- The top and two long sides of a raised box on a vehicle's lift-off end cover. A hand can hold the box to steady the cover as it comes off.
- It is welded to the cover's flat steel top, 3 mm thick, centred on the vehicle's centre line and 49 mm from the cover's inner edge.
- Flat plates close both ends afterwards.
- Above: a lift table comes down to 83 mm over the cover's top. It is raised and chocked before anyone takes the cover off.
- Beside it: a 3 mm upright lip stands on the cover's inner edge. Past the lip, 20 mm from the box, the vehicle's fixed bulkhead rises 48 mm above the cover's top.
- The cover weighs about 15 kg. Indoor use, with hands on every edge.
- 40 pieces a year.

The table sets the height and a hand sets the width. At 62 mm high the box stays 21 mm below the lowered table. That gap would crush a hand, so the table must be raised and chocked before anyone takes hold of the box. At 62 mm wide a gloved hand can span it, and 140 mm of length leaves room for the whole palm. About 15 mm stay free between the box and the lip on the cover's edge. The 20 mm to the bulkhead are tight for a gloved finger, so on that side a glove holds only the box's top 14 mm until the cover is lifted past the bulkhead.

One strip bent twice makes the top and both sides, so the edges under the hand are smooth bends and not welds. It is laser-cut and bent from 1.9 mm mild steel, which is light on the cover and easily welded to it. The inner bend radius equals the sheet's thickness. The ends stay open and square for their closing plates, and tumbling takes the sharpness off the cut edges.

CAD program (CadQuery, mm):

```python
"""Cover hood. y points up from the cover's top and z runs along the box, across the vehicle; the origin is the middle of its open underside."""

import cadquery as cq

T2 = 1.9
HOOD_W = 62
HOOD_L = 140

inside = (
    cq.Workplane("XY")
    .box(HOOD_W - 2 * T2, HOOD_W - T2, HOOD_L, centered=(True, False, True))
    .edges("|Z and >Y")
    .fillet(T2)
)

result = (
    cq.Workplane("XY")
    .box(HOOD_W, HOOD_W, HOOD_L, centered=(True, False, True))
    .edges("|Z and >Y")
    .fillet(2 * T2)
    .cut(inside)
)
```
